This shaft drives a router carriage through a recirculating ball nut. Positions run from the motor end's face.
- Coupling: seat 10 h7, 0 to 15 mm.
- Fixed bearing: journal 12 h6, 15 to 54 mm, with an M12 x 1 lock nut on its first 14 mm. Thrust shoulder at 54 mm.
- Floating bearing: bore 10, 8 wide, against a shoulder at 289 mm; journal 10 h6 x 11. Its circlip needs a groove 9.6 across and 1.15 wide, starting 8 mm from the shoulder.
- Balls: 3.175 mm, centres on a 16.6 mm circle, lead 5 mm, left-hand, contact at 42°, total axial play 0.03 mm shared equally with the nut.
- Ball deflectors pass over the shaft at radius 8.2 mm.
- The nut, 42 mm long, travels 190 mm.
- Thrust: 1.5 kN working, 5 kN in a crash, 13.2 kN at the static rating, either way.
- Greased, indoors, under a cover.
- 20,000 a year.

Rolling balls need a hard track, while the threaded end should stay tough. Bearing steel 100Cr6 allows both: the groove is induction hardened and the ends stay soft. The groove is chased on ground bar, whose outside then serves as datum for the journals.

The groove is a gothic arch of two 1.7 mm arcs, so one row of balls carries thrust both ways. Its root is 13.4 mm across, above both journals, so the tool runs out freely at each end. Edges of 0.3 mm radius let balls climb out. The 16 mm crest passes 0.2 mm under the deflectors.

The 235 mm of groove gives 193 mm of travel. The thrust shoulder is 15 mm across; the groove's run-out leaves about 49 mm² of it, so 5 kN gives 102 MPa. The static rating of 13.2 kN gives about 270 MPa, below the 400 MPa or so at which the soft steel yields. Reliefs 1.2 mm wide let the grinding wheel finish both bearing journals up to their shoulders. The lock thread is cut on the 12 mm journal, drawn plain.

CAD program (build123d, mm):

```python
"""Screw shaft."""

from math import cos, hypot, pi, radians, sin, sqrt
from build123d import *

LEAD = 5
HAND = -1  # single start, left-hand: it is not interchangeable with the right-hand screw of this size
BALL_D = 3.175
PITCH_R = 8.3  # ball centres
ARCH_R = 1.7  # gothic arch, 0.535 of the ball
CONTACT, END_PLAY = 42, 0.03  # contact angle once the nut's axial play is taken up; it rises to 47 at the static rating
SKEW = hypot(1, LEAD / (2 * pi * PITCH_R))  # the groove is so much wider in a section through the axis than square across
ARCH_BACK = (ARCH_R - BALL_D / 2) * cos(radians(CONTACT))  # each arc's centre lies behind and beside the ball's
ARCH_ASIDE = (ARCH_R - BALL_D / 2) * sin(radians(CONTACT)) - END_PLAY / 4
FLANK, EDGE_R = 71, 0.3  # the arch ends this far round, beyond the contact patch at the static rating, in a rounded edge that the balls climb
BREAK = 0.5
SHAFT_D, SHAFT_L = 16, 300
SEAT_D, SEAT_L = 10, 15  # coupling seat, h7
FIXED_D, FIXED_L = 12, 39  # h6, with its lock nut thread
FLOAT_D, FLOAT_L = 10, 11  # h6
CLIP_D, CLIP_W, CLIP_AT = 9.6, 1.15, 8  # groove for a DIN 471 circlip 10, from the shoulder
CENTRE_D = 3  # 60 degree centre hole in the driven end
CENTRE_L = CENTRE_D * cos(radians(30))
GROOVE_FROM, GROOVE_TO = SEAT_L + FIXED_L, SHAFT_L - FLOAT_L
THRUST_D, SHOULDER_D = 15, 14  # shoulder faces at the fixed and the floating end
LOCK_LEAD_IN = 0.7
NECK_W, NECK_H = 1.2, 0.15  # grinding reliefs at both bearing shoulders
RING_GROOVES = [(FIXED_D - 2 * NECK_H, GROOVE_FROM - NECK_W, NECK_W),  # diameter, from, width
                (FLOAT_D - 2 * NECK_H, GROOVE_TO, NECK_W), (CLIP_D, GROOVE_TO + CLIP_AT, CLIP_W)]
NUT_AT = 200
WINDOW_Z, WINDOW_ANGLE = 17, 20
GROOVE_Z = WINDOW_Z - LEAD / 2 - HAND * LEAD * WINDOW_ANGLE / 360  # where the nut's groove passes +X


def helix(radius, degrees=360):
    """The track's helix, rising from +X at z = 0."""
    return Helix(LEAD, LEAD * degrees / 360, radius, lefthand=HAND < 0, mode=Mode.PRIVATE)


def flank(angle, radius=ARCH_R):
    """A point of the arch as (depth from the ball circle, half width)."""
    return radius * cos(radians(angle)) - ARCH_BACK, (radius * sin(radians(angle)) - ARCH_ASIDE) * SKEW


def groove_section(way):
    """Gothic arch with rounded edges, as (radius, z); way is -1 into the shaft, 1 into the nut."""
    def arch(angle, radius=ARCH_R):
        depth, half = flank(angle, radius)
        return Vector(PITCH_R + way * depth, half)

    apex = (PITCH_R + way * (sqrt(ARCH_R**2 - ARCH_ASIDE**2) - ARCH_BACK), 0)
    lip = arch(FLANK, ARCH_R + EDGE_R) - Vector(way * EDGE_R, 0)
    with BuildSketch(mode=Mode.PRIVATE) as section:
        with BuildLine():
            ThreePointArc(apex, arch(CONTACT), arch(FLANK))
            RadiusArc(arch(FLANK), lip, way * EDGE_R)
            Polyline(lip, (PITCH_R - way, lip.Y), (PITCH_R - way, 0))
            mirror(about=Plane.XZ)
        make_face()
    return section.sketch


def cut_groove(way, through, start, end):
    """Cuts the helical groove that passes +X at z = through, turn by turn, from start to end."""
    turn = sweep(Plane.XZ * groove_section(way), helix(PITCH_R), is_frenet=True, mode=Mode.PRIVATE)
    first = start - LEAD / 2 - (start - LEAD / 2 - through) % LEAD
    with Locations(*[(0, 0, first + i * LEAD) for i in range(int((end + LEAD / 2 - first) / LEAD) + 1)]):
        add(turn, mode=Mode.SUBTRACT)


seat, fixed, thrust, outer, shoulder, free = (d / 2 for d in (SEAT_D, FIXED_D, THRUST_D, SHAFT_D, SHOULDER_D, FLOAT_D))
with BuildPart() as shaft:
    with BuildSketch(Plane.XZ):
        Polygon((0, CENTRE_L), (CENTRE_D / 2, 0), (seat - BREAK, 0), (seat, BREAK), (seat, SEAT_L),
                (fixed - LOCK_LEAD_IN, SEAT_L), (fixed, SEAT_L + LOCK_LEAD_IN), (fixed, GROOVE_FROM),
                (thrust, GROOVE_FROM), (outer, GROOVE_FROM + outer - thrust), (outer, GROOVE_TO - outer + shoulder), (shoulder, GROOVE_TO),
                (free, GROOVE_TO), (free, SHAFT_L - BREAK), (free - BREAK, SHAFT_L), (0, SHAFT_L), align=None)
        for d, z, width in RING_GROOVES:
            with Locations((d / 2, z)):
                Rectangle(BREAK, width, align=Align.MIN, mode=Mode.SUBTRACT)
    revolve(axis=Axis.Z)
    cut_groove(-1, NUT_AT + GROOVE_Z, GROOVE_FROM, GROOVE_TO)  # rolled in the trade, chased here

result = shaft.part
```
